- Closes a 60 g folding quadcopter from below and carries rear arms, camera and battery. 100,000 a year.
- Datum: middle plane x = 0, ground z = 0, nose −y, tail y = 34.
- Frame: rim at z = 7.2, 25.4 mm wide, 16.8 (14.36 inside) ahead of y = −11; screw boss at (0, −16), z = 12.
- Rear arms: pivots (±17.5, 22.4); root radius 4.5, underside z = 1.5, bore 4.92, detent notches 0.55 deep facing the body. Frame posts end at z = 2.6. Lift 0.25 N at 45 mm. Stowed, their pods (radius 6.3) lie at (±19.1, −22.8). Two 0.6 mm motor leads from each arm run forward inside the pan.
- Camera cheeks: 2.9 mm wells at (±9.7, −23.3), seat z = 5.6.
- Camera: tilt axis y = −29.2, z = 6.4; 11.4 high. Stop it level (tab underside z = 5.7, x = 3.8, reaching y = −21) and straight down.
- Battery: slides out rearward, underside z = 8.3; latch tongue 11 wide, key rib 1 x 0.9 at x = 7.9.
- Video board 16 x 28 at (0, 11), 1 W; belly camera 6 x 6, lens 4, at (0, −8.2).
- Barometer, above the battery, needs outside air.
- Top shell's screws at (±7.3, 30) need access.

So many neighbours meet here that one ABS moulding is the cheap answer: the cavity forms the underside, and the core comes down inside. The floor is 1.0 mm thick, with its inner face at z = 1.45, just under the arms' roots.

Each arm turns on a 4.8 mm boss, which leaves 0.12 mm in its bore; a screw from below joins boss and frame post. A finger 10 mm long and 1.5 mm thick springs into the notches. It grows taller toward its fast end, where bending is greatest.

Two rails rise to z = 8.2 and carry the battery on its whole way in. The tail wall is notched for the latch's tongue, which hooks behind it.

In front, two horns end in 2.84 mm spigots that enter the cheeks, with a fence behind to square them. A post stops the camera's tab at level, and a block at floor height stops the housing looking down. Five slots give the video board and the barometer air.

Solid horns would be 3.3 mm thick beside a 1.0 mm floor, over three times as much, so they would sink and hold up the cycle. They are therefore cored out from below, to walls of about 1.2 mm, with a 3.3 mm boss left standing in the hollow round each screw hole. The thickest place left in them is about 1.6 mm, in front of the screw holes, where boss and outer wall are one. The gussets behind them are too small to core: each is only a 1.2 mm web at the rim, open below.

CAD program (build123d, mm):

```python
"""Belly pan. Closes the body from below; it holds the video module and belly camera"""

import math
from build123d import *

WALL, RIB, DRAFT, LEAST_DRAFT, SHUT_OFF = 1.0, 1.2, 1.0, 0.6, 3.0
LONG_SCREW = 5
PILOT = 1.1
CLEAR = 1.6
HEAD_ROOM = 3.0
POD_X = 19.1
SEAM = 2.7
REAR_POD_Y = -22.8
REAR_LENGTH = 45.2
REAR_SLANT = 2
ROOT_R = 4.5
ROOT_BOTTOM = 1.5
HINGE_BOSS = 4.8
HINGE_LIFT = 0.05
HINGE_SEAT = 1.6
HINGE_FLOOR = ROOT_BOTTOM - HINGE_LIFT
REAR_FINGER = (10.0, 1.5, 0)
FINGER_GAP = 0.3
BUMP_R = 0.9
BUMP_DEPTH = 0.55
HALF = 12.7
TAIL = 34.0
SPLIT_Z = 7.2
BOX_HALF = 8.4
BOX_FRONT = -20.5
PAN_BOTTOM = HINGE_FLOOR - WALL
WAIST = [(BOX_HALF, BOX_FRONT, 1.5), (BOX_HALF, -11.3), (12.5, -7.6), (HALF, -2.0)]
TAIL_SCREW, PAN_SCREW_Y, PAN_SCREW_Z = (7.3, 30.0), -16.0, 11.0
RAIL_X = 9.6
RAIL_FRONT = -5.0
PAN_LIP_Y = -13.0
CAMERA_Y = -29.2
CAMERA_Z = 6.4
CAMERA_HEIGHT = 11.4
CHEEK_X = 7.4
CHEEK_SCREW, CHEEK_TAB, CHEEK_BOSS, CHEEK_WEB, CHEEK_WELL, FENCE_Y = (9.7, -23.3), 5.2, 4.6, 1.6, 2.9, -20.9
HORN_ROOT, GUSSET, HORN_BOSS = 5.6, 2.9, 3.3  # the horn under each cheek grows out of the pan's corner; a boss stands in its hollow
TILT_TAB = (2.6, 1.4)
TILT_TAB_X = 3.8
BELLY_CAMERA_Y, BELLY_CAMERA, BELLY_LENS = -8.2, (6.0, 6.0, 2.6), 4.0
PACK_BOTTOM = 8.3
LATCH_HALF = 5.5
PACK_KEY_X = 7.9
PACK_KEY = (1.0, 0.9)
VIDEO, VIDEO_Y, VIDEO_Z = (16.0, 28.0, 0.8), 11.0, 2.6
SIDES = (1, -1)
ALONG_X = Plane.YZ  # outline in (y, z)


def polar(radius, angle, about=(0, 0)):
    return about[0] + radius * math.cos(math.radians(angle)), about[1] + radius * math.sin(math.radians(angle))


def flipped(points, side=-1):
    return [(side * p[0], *p[1:]) for p in points]


def both(half):
    """A whole outline from its right half."""
    return [*half, *flipped(half)[::-1]]


def oblong(x0, x1, y0, y1, *radius):
    return [(x0, y0, *radius), (x1, y0, *radius), (x1, y1, *radius), (x0, y1, *radius)]


def centred(width, height, *radius, at=(0, 0)):
    return oblong(at[0] - width / 2, at[0] + width / 2, at[1] - height / 2, at[1] + height / 2, *radius)


def inset(points, by):
    """An anticlockwise outline drawn in by one distance, or by one for the edge before each point."""
    by = by if isinstance(by, (list, tuple)) else [by] * len(points)
    lines, out = [], []
    for a, b, d in zip([points[-1], *points], points, by):
        length = math.dist(a[:2], b[:2])
        nx, ny = (a[1] - b[1]) / length, (b[0] - a[0]) / length
        lines.append((nx, ny, nx * a[0] + ny * a[1] + d, d))
    for p, (a, b, c, d), (e, f, g, h) in zip(points, lines, [*lines[1:], lines[0]]):
        turn = a * f - b * e
        out.append(((c * f - b * g) / turn, (a * g - c * e) / turn, *(max(r - math.copysign(1, turn) * min(d, h), 0.3) for r in p[2:])))
    return out


def outline(points, plane=Plane.XY):
    area = sum(a[0] * b[1] - a[1] * b[0] for a, b in zip(points, [*points[1:], points[0]]))
    with BuildSketch(plane) as sketch:
        Polygon(*[p[:2] for p in (points if area > 0 else points[::-1])], align=None)
        for x, y, radius in (p for p in points if len(p) > 2):
            fillet(sketch.vertices().sort_by_distance((x, y, 0))[0], radius)
    return sketch.sketch


def prism(points, start, end, taper=DRAFT, plane=Plane.XY, edge=0):
    """An extrusion that narrows by its draft from start to end; edge chamfers the end."""
    base = Plane(plane.offset(start).origin, x_dir=plane.x_dir, z_dir=plane.z_dir * math.copysign(1, end - start))
    with BuildPart() as part:
        extrude(outline(points, plane.offset(start)), abs(end - start), dir=base.z_dir)
        if taper:
            draft(part.faces().sort_by(Axis(base.origin, base.z_dir))[1:-1], base, taper)
        if edge:
            chamfer(part.faces().sort_by(Axis(base.origin, base.z_dir))[-1].edges(), edge)
    return part.part


def turned(profile, at=(0, 0), plane=Plane.XY):
    """A profile of (radius, height) revolved about an upright axis."""
    with BuildPart() as part:
        revolve(outline(profile, Plane.XZ), Axis.Z)
    return part.part.moved(plane.location * Location((*at, 0)))


def peg(d, start, end, at=(0, 0), taper=DRAFT, plane=Plane.XY, lead=0):
    """A round boss or core pin, d across at its start; lead chamfers the end, or if negative widens the start."""
    way, tip = math.copysign(1, end - start), d / 2 - abs(end - start) * math.tan(math.radians(taper))
    foot = [(d / 2 - lead, start), (d / 2, start - way * lead)] if lead < 0 else [(d / 2, start)]
    top = [(tip, end - way * lead), (tip - lead, end)] if lead > 0 else [(tip, end)]
    return turned([(0, start), *foot, *top, (0, end)], at, plane)


def bore(d, start, end, at=(0, 0), plane=Plane.XY, lead=0):
    return peg(d, start, end, at, 0, plane, -lead)


def pilot(start, end, at=(0, 0), d=PILOT):
    """The drafted hole in which a screw forms its thread."""
    return peg(d + 0.04, start, end, at, LEAST_DRAFT)


def cut(*tools):
    for tool in tools:
        add(tool, mode=Mode.SUBTRACT)


def within(shape, room, *less):
    """What lies of a boss or rib inside a room."""
    with BuildPart() as part:
        add(shape)
        add(room, mode=Mode.INTERSECT)
        cut(*less)
    return part.part


REAR_HINGE = polar(REAR_LENGTH, 90 + REAR_SLANT, (POD_X, REAR_POD_Y))


def hinge_seat(at, level):
    """A boss that an arm turns on, with the screw's head sunk from below."""
    add(peg(HINGE_BOSS, level + HINGE_FLOOR - 0.5, level + SEAM - 0.1, at, 0, lead=0.2))
    cut(peg(HEAD_ROOM + 0.1, level - 1, level + HINGE_SEAT, at), bore(CLEAR, level, level + SEAM, at))


def finger_box(hinge, finger):
    """A detent finger's plan, inboard of the arm's root: its two sides, its tip and its fast end."""
    length, thick, _ = finger
    x = hinge[0] - ROOT_R - FINGER_GAP
    return x - thick, x, hinge[1] - math.copysign(1.2, length), hinge[1] + length


def detent(hinge, level, finger, side):
    x0, x1, tip, root = finger_box(hinge, finger)
    way, floor, top = math.copysign(1, finger[0]), level + HINGE_FLOOR - WALL, level + SEAM - 0.25
    bottom = floor - finger[2]
    cut(prism(flipped(oblong(x0 - 1, x1 + 1.4, tip - way, root), side), floor - 0.11, top + 0.01, 0))
    add(prism(flipped(oblong(x0, x1, tip, root + way * RIB), side), bottom, top, 0))
    add(peg(2 * BUMP_R, bottom, top, (side * (x1 + FINGER_GAP + BUMP_DEPTH - BUMP_R), hinge[1]), 0))


PAN = both([*WAIST, (HALF, TAIL, 1.0)])
TAB_SEAT, HORN_TOP = CAMERA_Z - CHEEK_WEB / 2, CAMERA_Z - CHEEK_TAB / 2 - 0.05
HORN_END = CHEEK_SCREW[0] + CHEEK_BOSS / 2 - 0.1
HORN = [(HORN_ROOT, FENCE_Y + 0.9), (HORN_ROOT, FENCE_Y - 0.5), (CHEEK_X + 0.2, CHEEK_SCREW[1]), (HORN_END - 0.1, CHEEK_SCREW[1]), (HORN_END - 0.1, FENCE_Y + 0.9)]
HORN_CORE = [(HORN_ROOT + RIB, FENCE_Y), (CHEEK_X + 0.7, CHEEK_SCREW[1] + RIB), (HORN_END - 0.1 - RIB, CHEEK_SCREW[1] + RIB), (HORN_END - 0.1 - RIB, FENCE_Y)]  # the hollow, a rib's thickness inside the horn
STOP_PAD, EAR_WINDOW_Y = oblong(-2.5, TILT_TAB_X + 1.5, BOX_FRONT - 4, BOX_FRONT + 0.8), 16.6
LOWER_EAR = [(HALF - 0.6, 17.6), (21.3, 17.6, 4), (21.3, 25.0, 3), (15.6, 28.0), (15.6, TAIL - 0.3, 1), (HALF - 0.6, TAIL - 0.3)]

with BuildPart() as part:
    add(prism(PAN, SPLIT_Z, PAN_BOTTOM))
    cut(prism(inset(PAN, WALL), SPLIT_Z, HINGE_FLOOR))
    add(prism(oblong(-HALF + 1.4, HALF - 1.4, TAIL - WALL, TAIL), SPLIT_Z, PACK_BOTTOM - 0.1, 0))  # the battery's latch catches here
    cut(*[prism(centred(width, 4, at=(x, TAIL)), PACK_BOTTOM, SPLIT_Z) for x, width in ((0, 2 * LATCH_HALF + 1), (PACK_KEY_X, PACK_KEY[0] + 0.7))])  # for its tongue and its key
    add(peg(HINGE_BOSS + 0.5, HINGE_FLOOR, PAN_SCREW_Z + WALL, (0, PAN_SCREW_Y), LEAST_DRAFT))
    cut(peg(HEAD_ROOM + 0.3, PAN_BOTTOM, PAN_SCREW_Z, (0, PAN_SCREW_Y), LEAST_DRAFT), bore(CLEAR, PAN_SCREW_Z, 15, (0, PAN_SCREW_Y)))
    add(prism(centred(BELLY_CAMERA[0] + 2.1, BELLY_CAMERA[1] + 2.1, 1, at=(0, BELLY_CAMERA_Y)), HINGE_FLOOR, HINGE_FLOOR + 1.2))
    cut(prism(centred(BELLY_CAMERA[0] + 0.2, BELLY_CAMERA[1] + 0.2, at=(0, BELLY_CAMERA_Y)), HINGE_FLOOR + 1.2, HINGE_FLOOR))
    cut(bore(BELLY_LENS + 0.3, 0, 2, (0, BELLY_CAMERA_Y)))
    add(prism(oblong(-2.0, 2.0, CAMERA_Y + CAMERA_HEIGHT / 2 - 0.04, BOX_FRONT + 0.5), HINGE_FLOOR, PAN_BOTTOM, 0))  # stops the camera looking down
    add(prism(oblong(TILT_TAB_X - 0.85, TILT_TAB_X + 0.85, BOX_FRONT - 1.45, BOX_FRONT + 0.5), PAN_BOTTOM, CAMERA_Z - TILT_TAB[1] / 2, LEAST_DRAFT))  # stops it looking level
    add(within(prism(oblong(-BOX_HALF, BOX_HALF, BOX_FRONT - 0.15, BOX_FRONT + WALL), PAN_BOTTOM, SPLIT_Z), prism(STOP_PAD, SPLIT_Z, PAN_BOTTOM, SHUT_OFF)))  # carries both stops
    for k in range(5):  # air for the video module and the barometer
        cut(prism(centred(9, 1.2, 0.5, at=(0, VIDEO_Y + 3.4 * (k - 2))), 0, 2, 0))
    for s in SIDES:
        hinge, screw, access = flipped([REAR_HINGE, CHEEK_SCREW, TAIL_SCREW], s)
        x0, x1, _, root = finger_box(REAR_HINGE, REAR_FINGER)
        cut(prism(flipped(oblong(HALF - 2, HALF + 1, EAR_WINDOW_Y, root + 0.35), s), SPLIT_Z, HINGE_FLOOR, SHUT_OFF))
        add(prism(flipped(LOWER_EAR, s), PAN_BOTTOM, HINGE_FLOOR, 0))
        hinge_seat(hinge, 0)
        detent(REAR_HINGE, 0, REAR_FINGER, s)
        rise = prism([(root - 7, HINGE_FLOOR), (TAIL, HINGE_FLOOR), (TAIL, SPLIT_Z - 0.4), (root, SPLIT_Z - 0.4), (root - 7, SEAM - 0.25)], -HALF - 1, HALF + 1, 0, ALONG_X)
        add(within(prism(flipped(oblong(x0, x1, root - 7, root + 0.9), s), HINGE_FLOOR, SPLIT_Z, LEAST_DRAFT), rise))  # the finger grows taller toward its fast end
        cut(bore(HEAD_ROOM + 0.4, PAN_BOTTOM, HINGE_FLOOR, access))  # a driver reaches the top shell's screw
        add(prism(flipped(oblong(HORN_ROOT, HALF + 0.55, FENCE_Y, FENCE_Y + 1.1), s), SPLIT_Z, PAN_BOTTOM, LEAST_DRAFT))  # squares the cheek and stops the stowed pod
        add(prism(flipped(oblong(HORN_ROOT - 0.04, HORN_END - 0.1, FENCE_Y - 0.05, FENCE_Y + 0.8), s), HORN_TOP, SPLIT_Z, LEAST_DRAFT))
        corner = BOX_HALF - 0.7, FENCE_Y + 0.8
        add(prism(flipped([corner, (corner[0] + GUSSET + 0.7, corner[1]), (corner[0], corner[1] + GUSSET + 0.7)], s), SPLIT_Z, SPLIT_Z - RIB, LEAST_DRAFT))  # a web at the rim, open below
        add(prism(flipped(HORN, s), HORN_TOP, PAN_BOTTOM))
        add(peg(CHEEK_BOSS - 0.2, HORN_TOP, PAN_BOTTOM, screw))
        cut(prism(flipped(HORN_CORE, s), PAN_BOTTOM, HORN_TOP - RIB, LEAST_DRAFT) - peg(HORN_BOSS, HORN_TOP, PAN_BOTTOM, screw))  # cored from below, so that the horn doesn't sink
        add(peg(CHEEK_WELL - 0.06, HORN_TOP, TAB_SEAT, screw, LEAST_DRAFT, lead=0.2))  # enters the cheek
        cut(pilot(TAB_SEAT, TAB_SEAT + CHEEK_WEB - LONG_SCREW - 0.6, screw))
        # The battery slides on these rails all the way from the sill; the rear motor's leads lie between rail and wall
        add(prism(flipped(oblong(RAIL_X - 0.55, RAIL_X + 0.55, RAIL_FRONT, TAIL - 0.5), s), HINGE_FLOOR, PACK_BOTTOM - 0.1, LEAST_DRAFT))
        lip = BOX_HALF - WALL - 0.32  # locates the frame
        add(prism(flipped(oblong(lip - 1.06, BOX_HALF - 0.6, PAN_LIP_Y - 0.55, PAN_LIP_Y + 0.55), s), HINGE_FLOOR, SPLIT_Z, LEAST_DRAFT))
        add(prism(flipped(oblong(lip - 1.0, lip, PAN_LIP_Y - 0.49, PAN_LIP_Y + 0.49), s), SPLIT_Z, SPLIT_Z + 1, LEAST_DRAFT))
        add(prism(centred(WALL, VIDEO[1] - 2, at=(s * (VIDEO[0] / 2 - 1), VIDEO_Y)), HINGE_FLOOR, VIDEO_Z))

result = part.part
```
